This hub slides on a tripod's column and carries its three legs; 50,000 a year. Heights are from the leg hinges.

The column is 32.14 mm over its paint. Legs are 28.14 mm tubes, 120 degrees apart, on 6 mm rivets 42 mm from the axis. They swing from 1.4 degrees inward to 43 outward, with 12 mm of tube above the rivet.

Midway between two legs, 4 mm up, an M8 screw pulls 1.25 kN on its nut (13 across flats, 6.8 thick) and drives a pad against the column. The pad is 27 mm high, 24.7 wide at the column, 12.7 at its back, and 4 thick. Its 4 x 1.8 mm tongue, 8.65 mm above the screw, must catch 2.5 mm beyond the nut. The knob's face is 39.5 mm from the axis.

Each hinge takes 150 N. A stop pin meets the underside. Hands push on the top. Free height above: 70 mm.

Three hinges, a slide and a clamp in one piece point to moulding, and 1.25 kN on the nut calls for glass-filled nylon, PA6-GF30.

Everything large opens downward: three forks and the slot for pad and nut. One straight pull forms them, with a side core for the screw's hole and the tongue's window. The hinge holes are drilled in line afterwards.

The forks are 28.8 mm wide at the mouth, with 2.8 mm cheeks. A domed 3 mm roof joins the cheeks and gives the palm a surface to push on, with seven shallow grooves over each leg for grip. The sleeve is 47 mm long. Its bore is 32.5 mm at the waist and has draft from both ends.

The nut bears 27.5 mm from the axis, on a block and boss that reach 34 mm, 5.5 mm short of the knob. The melt enters under this block, so that it doesn't knit in the side walls that hold the nut. In the outer wall it parts round the screw's core and knits above it: the 3.3 mm between hole and window is weaker for that, while the 9.7 mm below the hole stays whole.

CAD program (CadQuery, mm):

```python
"""Hub."""

import cadquery as cq
from math import asin, cos, degrees, radians, sin, tan

DRAFT = 0.6
LEAN = tan(radians(DRAFT))
OUTER_D = 32
SLIDE_PLAY = 0.25  # a side, with room for the powder coat
HINGE_R = 42
HINGE_RIVET = 6
RIVET_PLAY = 0.3
HUB_LOW, HUB_HIGH, HUB_WAIST, SLEEVE_R, SLEEVE_FLARE = -10, 37, 19, 19.2, 1.3
FORK_REACH, FORK_W, FORK_GAP = 55.5, 34.2, 28.8
ROOF_TOP, ROOF_R, ROOF_T = 33.5, 120, 3
GROOVES, GROOVE_FIRST, GROOVE_STEP, GROOVE_W, GROOVE_R, GROOVE_DEPTH = 7, 13.5, 2.1, 27, 1.3, 0.45
HUB_BLOCK, HUB_BLOCK_W, HUB_BOSS, HUB_BOSS_D, HUB_STUD_Z = 31.5, 19.5, 34, 14, 4
HUB_NUT, SLOT_WALL = 27.5, 3  # outer face of the nut, and the wall round its slot
ROOF_CENTRE = (0, 0, ROOF_TOP - ROOF_R)
M8 = dict(d=8, pitch=1.25, flats=13, head=5.3, nut=6.8)
STUD_PLAY = 0.6
PAD_WRAP, PAD_W, PAD_T, PAD_TIP, PAD_PLAY = 45, 12.7, 4, 1.5, 0.5
HUB_PAD_H = 27
LIP_GAP = 15.4
LIP_T = 1.9
TONGUE_W = 4
LEG_TURNS = (90, 210, 330)
HUB_TURN = -90
FORK_TURNS = [turn - HUB_TURN for turn in LEG_TURNS]
HINGE_HOLE = HINGE_RIVET + RIVET_PLAY


def level(z):
    return cq.Workplane("XY", origin=(0, 0, z))


def turned(body, turn):
    return body.rotate((0, 0, 0), (0, 0, 1), turn)


def round_corners(plate, r):
    # The outline of a plate's top, with inside corners rounded, or outside corners if r is negative
    return [
        wire
        for edge in plate.faces(">Z").wires().vals()
        for moved in edge.offset2D(r)
        for wire in moved.offset2D(-r)
    ]


def pad_tip(tube_d):
    r = tube_d / 2 + PAD_TIP
    return r * cos(radians(PAD_WRAP)), r * sin(radians(PAD_WRAP))


def tongue_window(nut_face):
    # Through the wall behind the nut, above the stud
    outline = cq.Sketch().rect(TONGUE_W + 2 * PAD_PLAY, LIP_T + 0.2).vertices().fillet(0.6)
    return (
        cq.Workplane("YZ", origin=(nut_face - 1, 0, (LIP_GAP + LIP_T) / 2))
        .placeSketch(outline)
        .extrude(10, taper=-DRAFT)
    )


def clamp_slot(tube_d, nut_face):
    # The mouth of the slot that takes pad and nut
    (x, y), side = pad_tip(tube_d), PAD_W / 2 + PAD_PLAY
    half = [(nut_face, side), (tube_d / 2 + PAD_T + 2 * PAD_PLAY, side),
            (x + PAD_PLAY, y + PAD_PLAY), (0, y + PAD_PLAY)]
    return half + [(px, -py) for px, py in reversed(half)]


def hub_pockets():
    # The rooms that open downward: three forks, and the slot for pad and nut
    slot = clamp_slot(OUTER_D, HUB_NUT + (HUB_STUD_Z - HUB_LOW) * LEAN)

    fork = level(HUB_LOW - 1).box(FORK_REACH + 5, FORK_GAP, 1, centered=(False, True, False))
    plate = turned(fork, FORK_TURNS[0])
    for turn in FORK_TURNS[1:]:
        plate = plate.union(turned(fork, turn))
    plate = plate.cut(level(HUB_LOW - 1).circle(SLEEVE_R).extrude(1))
    plate = plate.cut(level(HUB_LOW - 1).polyline(slot).close().offset2D(SLOT_WALL).extrude(1))
    pockets = (
        level(HUB_LOW)
        .add(round_corners(plate, -1.5))  # rounds the corners, which bear the clamp
        .toPending()
        .extrude(ROOF_TOP - HUB_LOW, taper=DRAFT)
        .intersect(cq.Workplane("XY", origin=ROOF_CENTRE).sphere(ROOF_R - ROOF_T))
    )

    pockets = pockets.union(
        level(HUB_LOW)
        .polyline(slot)
        .close()
        .extrude(HUB_STUD_Z + HUB_PAD_H / 2 + 0.2 - HUB_LOW, taper=DRAFT)
    )

    # cored further up, on both sides of a rib
    cores = (
        level(HUB_STUD_Z - 1)
        .polyline(slot)
        .close()
        .offset2D(-0.4)
        .extrude(1)
        .cut(level(HUB_STUD_Z - 1).circle(SLEEVE_R - 1.2).extrude(1))
        .cut(level(HUB_STUD_Z - 1).rect(2 * HUB_BLOCK, 2).extrude(1))
        .faces(">Z")
        .wires()
        .toPending()
        .extrude(ROOF_TOP - 1.5 * ROOF_T - HUB_STUD_Z, taper=DRAFT, combine=False)
    )
    return pockets.union(cores)


def roof_grooves():
    # The grip on one fork's roof
    grooves = cq.Workplane("XY")
    for k in range(GROOVES):
        slope, reach = radians(GROOVE_FIRST + k * GROOVE_STEP), ROOF_R + GROOVE_R - GROOVE_DEPTH
        half = degrees(asin(GROOVE_W / 2 / (reach * sin(slope))))
        groove = (
            cq.Workplane("XZ")
            .moveTo(reach * sin(slope), ROOF_TOP - ROOF_R + reach * cos(slope))
            .circle(GROOVE_R)
            .revolve(2 * half, (0, 0, 0), (0, 1, 0))
        )
        grooves = grooves.union(turned(groove, -half))
    return grooves


drilled = True

bore = OUTER_D / 2 + SLIDE_PLAY

fork = (
    level(HUB_LOW - 1)
    .box(FORK_REACH, FORK_W + 0.2, 1, centered=(False, True, False))
    .edges("|Z")
    .fillet(1.2)
)
plate = (
    level(HUB_LOW - 1)
    .box(HUB_BLOCK, HUB_BLOCK_W, 1, centered=(False, True, False))
    .edges("|Z")
    .fillet(2)
)
for turn in FORK_TURNS:
    plate = plate.union(turned(fork, turn))

hub = (
    level(HUB_LOW)
    .add(round_corners(plate, 2.5))  # rounds the inside corners
    .toPending()
    .extrude(HUB_HIGH - HUB_LOW, taper=DRAFT)
    .intersect(cq.Workplane("XY", origin=ROOF_CENTRE).sphere(ROOF_R))
)
# the rim of the roof, without the sphere's seam, which runs up to the top
hub = (
    hub.faces(">Z")
    .edges()
    .filter(lambda e: e.BoundingBox().zmax < ROOF_TOP - 1)
    .fillet(0.7)
)
grooves = roof_grooves()
for turn in FORK_TURNS:
    hub = hub.cut(turned(grooves, turn))

# it flares into the roof
root = (SLEEVE_R - 0.1, ROOF_TOP - 0.5)
sleeve = (
    cq.Sketch()
    .polygon([
        (0, HUB_HIGH), (0, HUB_LOW), (SLEEVE_R + SLEEVE_FLARE + (ROOF_TOP - HUB_LOW) * LEAN, HUB_LOW),
        (SLEEVE_R + SLEEVE_FLARE, root[1] - SLEEVE_FLARE), root, (SLEEVE_R - 0.2, HUB_HIGH), (0, HUB_HIGH),
    ])
    .vertices(cq.selectors.NearestToPointSelector((root[0], root[1], 0)))
    .fillet(2)
)
hub = hub.union(cq.Workplane("XZ").placeSketch(sleeve).revolve(360, (0, 0, 0), (0, 1, 0)))
hub = hub.edges(">Z").fillet(1)

hub = hub.union(
    cq.Workplane(
        obj=cq.Solid.makeCone(
            HUB_BOSS_D / 2, HUB_BOSS_D / 2 - 0.5, HUB_BOSS - HUB_BLOCK + 1,
            cq.Vector(HUB_BLOCK - 1, 0, HUB_STUD_Z), cq.Vector(1, 0, 0),
        )
    )
)

# the bore has draft from both ends
hub = hub.cut(
    cq.Workplane("XZ")
    .polyline([
        (0, HUB_LOW), (bore + (HUB_WAIST - HUB_LOW) * LEAN, HUB_LOW), (bore, HUB_WAIST),
        (bore + (HUB_HIGH - HUB_WAIST) * LEAN, HUB_HIGH), (0, HUB_HIGH),
    ])
    .close()
    .revolve(360, (0, 0, 0), (0, 1, 0))
)
hub = hub.cut(hub_pockets())
hub = hub.cut(
    cq.Workplane("YZ", origin=(HUB_NUT - 1, 0, HUB_STUD_Z))
    .circle((M8["d"] + STUD_PLAY) / 2)
    .extrude(HUB_BOSS)
)
hub = hub.cut(tongue_window(HUB_NUT).translate((0, 0, HUB_STUD_Z)))
if drilled:
    hinge = cq.Workplane("XZ").moveTo(HINGE_R, 0).circle(HINGE_HOLE / 2).extrude((FORK_W + 2) / 2, both=True)
    for turn in FORK_TURNS:
        hub = hub.cut(turned(hinge, turn))

result = hub
```
